- An engine door on an outdoor generator set shuts against a rubber seal on its frame. At the sides the door's own folded lips press the seal. This part does so along the top edge, and a second one along the bottom.
- Datum: the door's edge and its outer face.
- The door's top and bottom flanges are of 2 mm steel sheet and end 32 mm deep.
- The side lips present their pressing face 36 mm deep. Their tips are 810 mm apart.
- The seal is 14 mm wide. It lies 4 to 18 mm inside the door's lower edge and 1 to 15 mm inside the upper one, and is squeezed by 2 mm.
- A foam lining begins 20 mm inside the edge.
- Rain reaches the seal. Two doors a set make 480 pieces a year.

The seal needs one level face all round, so this piece has to carry on the plane of the side lips at 36 mm. A folded angle does that. It is 2 mm DC01 like the door, so the two can be spot-welded and then powder-coated together.

One leg is 22 mm and lies inside the door's flange. Its bend starts where the flange ends, at 32 mm, which leaves an 18 mm flat lap for the spot welds. The other leg is the land. It reaches 18 mm in from the door's edge, as far as the seal does at the bottom, and stops 2 mm short of the foam.

The length is 809 mm, so only 0.5 mm stays open at each side lip and the seal bridges it. The seal's middle, 11 mm in at the bottom and 8 mm at the top, meets the flat part of the land both times. One shape therefore serves both edges.

Spot welds and powder alone would not keep rain out of the lap. Powder does not get in between the two sheets, and their seam at 32 mm lies on the wet side of the seal, so water could creep in between the spot welds and rust the bare steel. After coating, a bead of polyurethane sealant therefore closes the seam along its whole length. It lies in the corner between the flange's end and the bend, and is smoothed off at most 2 mm high. So it ends 34 mm deep, 2 mm below the land, and the seal, squeezed by 2 mm, does not press on it.

The part in FreeCAD (millimetres):

```python
"""Engine door rail."""

import math
import FreeCAD as App
import Part
from FreeCAD import Vector

LIFT_X = 390
T = 2
LIP = 22
POST_W = 220
ENGINE_HINGE_X = -572
POST_X = (LIFT_X - POST_W / 2, LIFT_X + POST_W / 2)
ENGINE_BAY = (ENGINE_HINGE_X, POST_X[0])
DOOR_GAP, DOOR_DEPTH, DOOR_LIP = 3, 36, 18


def length(span):
    return span[1] - span[0]


bay = ENGINE_BAY

half = length(bay) / 2 - DOOR_GAP - DOOR_LIP - 0.5

# The bend has inside radius T and outside radius 2 * T about one centre.
# Where it starts, a bead of sealant closes the seam with the door's flange after coating
bend_y, bend_z = DOOR_DEPTH - 2 * T, -3 * T


def at(y, z):
    return Vector(-half, y, z)


def on_bend(radius):
    """The middle of the bend's arc with this radius."""
    d = radius * math.sqrt(0.5)
    return at(bend_y + d, bend_z + d)


outer_start, outer_end = at(DOOR_DEPTH, bend_z), at(bend_y, -T)
inner_start, inner_end = at(bend_y, -2 * T), at(DOOR_DEPTH - T, bend_z)
lip_outer, lip_inner = at(DOOR_DEPTH, -DOOR_LIP), at(DOOR_DEPTH - T, -DOOR_LIP)
top_outer, top_inner = at(DOOR_DEPTH - LIP, -T), at(DOOR_DEPTH - LIP, -2 * T)

section = Part.Wire([
    Part.LineSegment(lip_outer, outer_start).toShape(),
    Part.Arc(outer_start, on_bend(2 * T), outer_end).toShape(),
    Part.LineSegment(outer_end, top_outer).toShape(),
    Part.LineSegment(top_outer, top_inner).toShape(),
    Part.LineSegment(top_inner, inner_start).toShape(),
    Part.Arc(inner_start, on_bend(T), inner_end).toShape(),
    Part.LineSegment(inner_end, lip_inner).toShape(),
    Part.LineSegment(lip_inner, lip_outer).toShape(),
])
rail = Part.Face(section).extrude(Vector(2 * half, 0, 0))

result = rail
Part.show(result)
```
